On top of a toy quadcopter, a 3 g camera has to tilt by hand from level to 30 degrees up, stop at both ends and stay put between them. Take the deck directly below the tilt axis as datum, y to the rear. The axis is 10.3 mm up. The camera case is 16.3 mm wide and 14.7 mm high, centred on the axis, with its back 5.2 mm behind it; heels low on its side walls, with 14.1 mm between them, come down to z = 1.1 at full tilt. Its 3.1 mm trunnions end at x = ±8.9, and take screws with a 2.2 mm shoulder 1.7 mm long, a 4 mm flange 0.2 mm thick within that length, and an O-ring of 2.2 x 0.8 mm. The shoulders beside the deck are cut back for the yoke to x = ±10.9, from y = -3.5 to 7.1. The deck has wells 3.2 mm across and 3.1 mm deep at x = ±9, y = 0.8, each with a 1.4 mm hole through its floor, and a 1.8 mm hole at y = -0.6. We need 100,000 a year.

Friction holds the angle, so its force must not depend on how hard a worker turns the screw. Each ear is 1.7 mm thick, the length of the shoulder, and has a seat 0.8 mm deep. The flange takes 0.2 mm of it, which leaves 0.6 mm for the 0.8 mm ring, a 25% squeeze.

The yoke is a single ABS moulding. Its two ears stand on a 1.1 mm crossbar, with gussets behind them against blows from the front. A shallow saddle on each ear carries the trunnion while the screws are started.

The stops are built in. A backstop 5.2 mm behind the axis meets the level case, and the crossbar's top meets the heels at 30 degrees. The backstop is 13.4 mm wide, so it passes between the heels.

Two 3 mm bosses fill the deck's wells and take screws from below, and a peg in front of their line lets the yoke go on only one way round. The mould opens vertically, with one side pin for each ear's hole and ring seat.

CAD program (FreeCAD, mm):

```python
"""Yoke."""

import math
import FreeCAD as App
import Part
from FreeCAD import Vector

DRAFT = 0.6  # degrees, on deep moulded walls
WALL = 1
PLAY = 0.1  # a side, between mouldings
CORNER_R = 0.4  # inside corners of mouldings
ARM = 23
PILOT_D = 0.95
DECK_Z = 31.7
PIVOT_Z = 42
PIVOT_H = PIVOT_Z - DECK_Z
BAR_T, BAR_Y, TONGUE_W, TONGUE_L = 1.1, (-2.2, 6.8), 9.2, 1
EAR_IN, EAR_T, EAR_R, EAR_HOLE_D = 8.9, 1.7, 3.2, 2.3
RING_SEAT_D, RING_SEAT_H = 4.3, 0.8  # for the friction ring and the screw's flange
SADDLE_W, SADDLE_T = 4, 0.25  # carries the trunnion while the screws are started
GUSSET_T, GUSSET_H = 1.3, 4  # behind the ears
YOKE_BOSSES, YOKE_BOSS_D, YOKE_BOSS_L, YOKE_PILOT_L = [(-9, 0.8), (9, 0.8)], 3, 3.1, 3.6
PEG_AT, PEG_D, PEG_L = (0, -0.6), 1.6, 1.5
BACKSTOP_W, BACKSTOP_H, BACKSTOP_RAMP = 13.4, 2.6, (3.3, 1.2)
CASE_BACK = -5.2
TRUNNION_D = 3.1
TAPPING_D = 1.2


def lean(height, draft=DRAFT):
    """What the draft takes over a height."""
    return height * math.tan(math.radians(draft))


def outline(points):
    """A flat polygon."""
    return Part.Face(Part.makePolygon([*points, points[0]]))


def slab(points, width, x=0):
    """A prism along x, centred on x, from the (y, z) points of its section."""
    return outline([Vector(x - width / 2, y, z) for y, z in points]).extrude(Vector(width, 0, 0))


def crosswise(diameter, length, x=0):
    """A cylinder along the pivot's axis, centred on x."""
    return Part.makeCylinder(diameter / 2, length, Vector(x - length / 2, 0, PIVOT_H), Vector(1, 0, 0))


def saddle():
    """A low step on the right ear's inner face, with a round seat for the trunnion."""
    top, slim = PIVOT_H - TRUNNION_D / 4, lean(PIVOT_H)
    x = EAR_IN - SADDLE_T - slim
    sections = []
    for z in (BAR_T / 2, top):
        inset = lean(z - BAR_T / 2)
        x1, x2, y = x + inset, x + WALL - inset, SADDLE_W / 2 - inset
        sections.append(Part.makePolygon([Vector(x1, -y, z), Vector(x2, -y, z), Vector(x2, y, z), Vector(x1, y, z), Vector(x1, -y, z)]))
    step = Part.makeLoft(sections, True, True)
    return step.cut(crosswise(TRUNNION_D + PLAY, 2 * ARM))


slim = lean(PIVOT_H)

# round-topped ears
sides = Part.makePolygon([
    Vector(0, -EAR_R, PIVOT_H),
    Vector(0, -EAR_R - slim, 0),
    Vector(0, EAR_R + slim, 0),
    Vector(0, EAR_R, PIVOT_H),
])
crown = Part.Arc(Vector(0, EAR_R, PIVOT_H), Vector(0, 0, PIVOT_H + EAR_R), Vector(0, -EAR_R, PIVOT_H)).toShape()
yoke = Part.Face(Part.Wire([*sides.Edges, crown])).extrude(Vector(ARM, 0, 0))
top = PIVOT_H + EAR_R + 1
ear = [(EAR_IN - slim, 0), (EAR_IN + EAR_T + slim, 0), (EAR_IN + EAR_T + slim - lean(top), top), (EAR_IN - slim + lean(top), top)]
yoke = yoke.common(outline([Vector(x, -2 * EAR_R, z) for x, z in ear]).extrude(Vector(0, 4 * EAR_R, 0)))
yoke = yoke.makeFillet(0.3, [e for e in yoke.Edges if e.CenterOfMass.z > 1 and e.Length > 2 * EAR_T])

# gussets
gusset = [(EAR_R - 1, 0), (BAR_Y[1], 0), (BAR_Y[1], BAR_T), (EAR_R, GUSSET_H), (EAR_R - 1, GUSSET_H)]
yoke = yoke.fuse(slab(gusset, GUSSET_T, EAR_IN + EAR_T / 2)).removeSplitter()
yoke = yoke.fuse(saddle()).removeSplitter()
mirrored = yoke.mirror(Vector(0, 0, 0), Vector(1, 0, 0))

# crossbar and its tongue
bar_w = 2 * EAR_IN + EAR_T
bar = Part.makeBox(bar_w, BAR_Y[1] - BAR_Y[0], BAR_T, Vector(-bar_w / 2, BAR_Y[0], 0))
yoke = yoke.multiFuse([mirrored, bar]).removeSplitter()
tongue = [(BAR_Y[0], 0), (BAR_Y[0], BAR_T), (BAR_Y[0] - TONGUE_L, BAR_T / 2), (BAR_Y[0] - TONGUE_L, 0)]
yoke = yoke.fuse(slab(tongue, TONGUE_W)).removeSplitter()

# coves at the ears' roots
x, y, z = EAR_IN - slim - CORNER_R, EAR_R - 1, BAR_T + CORNER_R
root = Part.makePolygon([
    Vector(x, y, BAR_T),
    Vector(x + CORNER_R + PLAY, y, BAR_T),
    Vector(x + CORNER_R + PLAY, y, z),
    Vector(x + CORNER_R, y, z),
])
mid = CORNER_R * math.sqrt(0.5)
hollow = Part.Arc(Vector(x + CORNER_R, y, z), Vector(x + mid, y, z - mid), Vector(x, y, BAR_T)).toShape()
cove = Part.Face(Part.Wire([*root.Edges, hollow])).extrude(Vector(0, BAR_Y[0] - y, 0))
yoke = yoke.multiFuse([cove, cove.mirror(Vector(0, 0, 0), Vector(1, 0, 0))]).removeSplitter()

# backstop, which the camera meets when level, with a ramp under the swing of the case
face, crest = -CASE_BACK, BAR_T + BACKSTOP_H
backstop = [(face - BACKSTOP_RAMP[0], BAR_T), (BAR_Y[1], BAR_T), (face + BAR_T, crest), (face, crest), (face, BAR_T + BACKSTOP_RAMP[1])]
yoke = yoke.fuse(slab(backstop, BACKSTOP_W)).removeSplitter()

# screw bosses and peg
posts = [Part.makeCylinder(YOKE_BOSS_D / 2, YOKE_BOSS_L, Vector(x, y, -YOKE_BOSS_L)) for x, y in YOKE_BOSSES]
posts.append(Part.makeCylinder(PEG_D / 2, PEG_L, Vector(*PEG_AT, -PEG_L)))
yoke = yoke.multiFuse(posts).removeSplitter()
yoke = yoke.makeChamfer(0.3, [e for e in yoke.Edges if type(e.Curve) is Part.Circle and e.CenterOfMass.z < -1])
sink_r = TAPPING_D / 2 + PLAY
for x, y in YOKE_BOSSES:
    mouth = Vector(x, y, -YOKE_BOSS_L)
    yoke = yoke.cut(Part.makeCylinder(PILOT_D / 2, YOKE_PILOT_L, mouth))
    yoke = yoke.cut(Part.makeCone(sink_r, 0, sink_r / math.tan(math.radians(30)), mouth))
yoke = yoke.cut(crosswise(EAR_HOLE_D, 2 * ARM))
for x in (-EAR_IN - EAR_T, EAR_IN + EAR_T):
    yoke = yoke.cut(crosswise(RING_SEAT_D, 2 * RING_SEAT_H, x))

result = yoke.removeSplitter()
Part.show(result)
```
